Design the drive-end bracket of a 200 W servo motor. Datum: mounting face and shaft axis; "behind" is into the motor.
- Machine: 60 mm square flange, pilot 50 h7 x 3 forwards, four M4 bolts on a 70 mm circle, in the corners.
- Optional oil seal 14 x 28 x 4, its front flush with the pilot's. The shaft's 14 mm collar passes through.
- Bearing 32 mm outside, from 3.8 to 12.8 behind. Its outer ring must float. A 1.6 mm spring (35 N) and a 0.1 shim lie before it.
- Frame: end face 6.5 behind, bore 53.485 to 53.504.
- Four M3 cap screws (heads 5.5 x 3) at (26.6, 16.4), seen from behind, and every 90 degrees from there, sunk below the mounting face.
- Potted winding: begins 11.5 behind outside radius 20.5, and slopes back to 13.3 at radius 15.6.
- Load: 382 N radially at the bearing.
- 50,000 a year.

The bracket must tie pilot, bearing and frame to one axis, and hide four screw heads. Its pockets and ribs would be slow to mill 50,000 times a year, so it is die-cast in A380 with 0.5 mm of stock on the main turned faces.

Turning makes the fits. The bearing seat is 32.009 to 32.025, so the outer ring can slide under its spring. The spigot, 53.466 to 53.485, just enters the smallest frame bore and is 4.5 mm long, ending 0.5 mm short of the winding.

The bearing sits in a hub with a 2.6 mm wall. Eight ribs, 1.8 mm at their tops, join it to the flange across a cored pocket, which avoids a thick lump of metal. The seal's seat is 28 mm and 4 deep, with an 18 mm opening behind it.

Screw pockets 3.3 mm deep put the 3 mm heads 0.3 below the mounting face and leave 3.2 mm of metal under them. They run out to the edges.

The part in build123d (millimetres):

```python
"""Front bracket."""

import math
from build123d import *

FLANGE, FLANGE_T, FLANGE_R = 60, 6.5, 4.5
PILOT_D, PILOT_H = 50, 3  # IEC 60072-style servo flange: pilot 50 h7
MOUNT_PCD, MOUNT_D, MOUNT_CSK = 70, 4.5, 5.5  # four M4 bolts
SEAL_D, SEAL_Z, OPENING_D = 28, 1, 18  # seat of the optional oil seal 14 x 28 x 4
LOBE_A = 26.6
LOBE_B = 16.4
POCKET_W, POCKET_Z, POCKET_EDGE = 7, 3.3, 0.3
TIE_SPOTS = [(LOBE_A, LOBE_B), (-LOBE_B, LOBE_A), (-LOBE_A, -LOBE_B), (LOBE_B, -LOBE_A)]
STOCK, CAST_R = 0.5, 0.6  # of the die castings: on machined faces, and in inside corners
M3_CLEAR = 3.4
FRONT_BEARING = (15, 32, 9)
WASHER_Z = 2.1
FRONT_SEAT_D = FRONT_BEARING[1] + 0.02
FRONT_BORE = 53.5
SPIGOT_PLAY = 0.02
SPIGOT_WALL = 2.2
FRONT_SPIGOT_D, FRONT_SPIGOT_ID = FRONT_BORE - SPIGOT_PLAY, FRONT_BORE - 2 * SPIGOT_WALL
FRONT_SPIGOT_END, FRONT_HUB_END, FRONT_HUB_D, WEB_Z, RIBS, RIB_T = 11, 12, 37.2, 2, 8, 1.8


def polar(r, angle):
    return r * math.cos(math.radians(angle)), r * math.sin(math.radians(angle))


def level(z):
    return Plane.XY.offset(z)


def slope(height, angle=1):
    return height * math.tan(math.radians(angle))


MOUNT_SPOTS = [polar(MOUNT_PCD / 2, 45 + 90 * k) for k in range(4)]


def half_section(points):
    """An outline of (radius, z) points, to be revolved about Z; a third number rounds that corner."""
    with BuildSketch(Plane.XZ) as outline:
        Polygon(*[p[:2] for p in points], align=None)
        for r, z, radius in (p for p in points if len(p) == 3):
            fillet(outline.vertices().sort_by_distance((r, z))[0], radius)
    return outline.sketch


def rims(part, z, *radii):
    """The round edges about the axis at level z that are near those radii."""
    return [e for e in part.edges().filter_by(GeomType.CIRCLE) if (e.arc_center - Vector(0, 0, z)).length < 0.01 and any(abs(e.radius - r) < 0.4 for r in radii)]


def slot_sketch(plane, centre, width, length, angle):
    """A U-shaped pocket whose round end lies about centre and which runs out along angle."""
    with BuildSketch(plane) as outline:
        with Locations(Location((*centre, 0), angle)):
            with Locations((length / 2, 0)):
                SlotCenterToCenter(length, width)
    return outline.sketch


def front_bracket_casting():
    """As it leaves the die, which parts at the back of the flange."""
    back = FLANGE_T + STOCK
    with BuildPart() as casting:
        with BuildSketch(level(back)):
            RectangleRounded(FLANGE, FLANGE, FLANGE_R)
        extrude(amount=-(back + STOCK), taper=1.2)
        chamfer(casting.faces().sort_by(Axis.Z)[0].edges(), STOCK + 0.3)
        # pilot, spigot and bearing hub
        pilot, spigot = PILOT_D / 2 + STOCK, FRONT_BORE / 2 + STOCK
        revolve(half_section([(0, -PILOT_H), (pilot - 0.1, -PILOT_H), (pilot + 0.05, 0), (0, 0)]), Axis.Z)
        revolve(half_section([(0, back), (spigot + 0.1, back), (spigot - 0.1, FRONT_SPIGOT_END + STOCK), (0, FRONT_SPIGOT_END + STOCK)]), Axis.Z)
        hub = FRONT_HUB_D / 2
        revolve(half_section([(0, back), (hub + slope(FRONT_HUB_END - back, 2), back), (hub, FRONT_HUB_END), (0, FRONT_HUB_END)]), Axis.Z)
        fillet(rims(casting, -STOCK, pilot) + rims(casting, back, spigot), CAST_R)
        # ribbed pocket round the hub
        with BuildPart(mode=Mode.PRIVATE) as pocket:
            rise, rim = slope(FRONT_HUB_END - WEB_Z, 3), FRONT_SPIGOT_ID / 2
            revolve(half_section([(hub + rise, WEB_Z), (rim - rise, WEB_Z), (rim, FRONT_HUB_END), (hub, FRONT_HUB_END)]), Axis.Z)
            with BuildSketch(level(WEB_Z - 1)):
                with PolarLocations((hub + rim) / 2, RIBS):
                    Rectangle(rim - hub + 3, RIB_T + 0.6)
            extrude(amount=FLANGE_T - WEB_Z + 1, taper=3, mode=Mode.SUBTRACT)
            fillet([e for e in pocket.edges() if e.center().Z < FLANGE_T - 0.1], 0.8)
        add(pocket.part, mode=Mode.SUBTRACT)
        # cored seal seat, opening and bearing seat
        seal, opening, seat = SEAL_D / 2 - STOCK, OPENING_D / 2 - STOCK, FRONT_SEAT_D / 2 - 0.3
        floor = WASHER_Z + STOCK
        revolve(half_section([(0, -PILOT_H), (seal + 0.15, -PILOT_H), (seal - 0.15, SEAL_Z - STOCK, CAST_R), (opening - 0.1, SEAL_Z - STOCK), (opening + 0.1, floor),
                              (seat - slope(FRONT_HUB_END - floor, 3), floor, CAST_R), (seat, FRONT_HUB_END), (0, FRONT_HUB_END)]), Axis.Z, mode=Mode.SUBTRACT)
        # pockets for the tie screws' heads, open to the edges
        for k, spot in enumerate(TIE_SPOTS):
            extrude(slot_sketch(level(POCKET_Z), spot, POCKET_W - 0.3, 6, 90 * k), amount=-(POCKET_Z + 1), taper=-3, mode=Mode.SUBTRACT)
            extrude(slot_sketch(level(POCKET_EDGE + 0.15), spot, POCKET_W - 0.3, 6, 90 * k), amount=-(POCKET_EDGE + STOCK + 0.3), taper=-45, mode=Mode.SUBTRACT)
    return casting.part


pilot, seal, opening, seat, spigot, past = PILOT_D / 2, SEAL_D / 2, OPENING_D / 2, FRONT_SEAT_D / 2, FRONT_SPIGOT_D / 2, FLANGE
with BuildPart() as bracket:
    add(front_bracket_casting())
    # turned: mounting face and pilot; back face and spigot; seal seat, opening and bearing seat
    revolve(half_section([(past, 0), (pilot, 0), (pilot, 0.4 - PILOT_H), (pilot - 0.4, -PILOT_H), (past, -PILOT_H)]), Axis.Z, mode=Mode.SUBTRACT)
    revolve(half_section([(past, FLANGE_T), (spigot, FLANGE_T), (spigot, FRONT_SPIGOT_END - 0.5), (spigot - 0.5, FRONT_SPIGOT_END),
                          (FRONT_SPIGOT_ID / 2 - 1, FRONT_SPIGOT_END), (FRONT_SPIGOT_ID / 2 - 1, FRONT_HUB_END), (past, FRONT_HUB_END)]), Axis.Z, mode=Mode.SUBTRACT)
    revolve(half_section([(0, -PILOT_H), (seal + 0.7, -PILOT_H), (seal, 0.7 - PILOT_H), (seal, SEAL_Z), (opening + 0.3, SEAL_Z), (opening, SEAL_Z + 0.3),
                          (opening, WASHER_Z), (seat, WASHER_Z), (seat, FRONT_HUB_END - 0.5), (seat + 0.5, FRONT_HUB_END), (0, FRONT_HUB_END)]), Axis.Z, mode=Mode.SUBTRACT)
    with Locations(*[Location((x, y, 0), (180, 0, 0)) for x, y in MOUNT_SPOTS]):
        CounterSinkHole(MOUNT_D / 2, MOUNT_CSK / 2, counter_sink_angle=90)
    with Locations(*TIE_SPOTS):
        Hole(M3_CLEAR / 2)

result = bracket.part
```
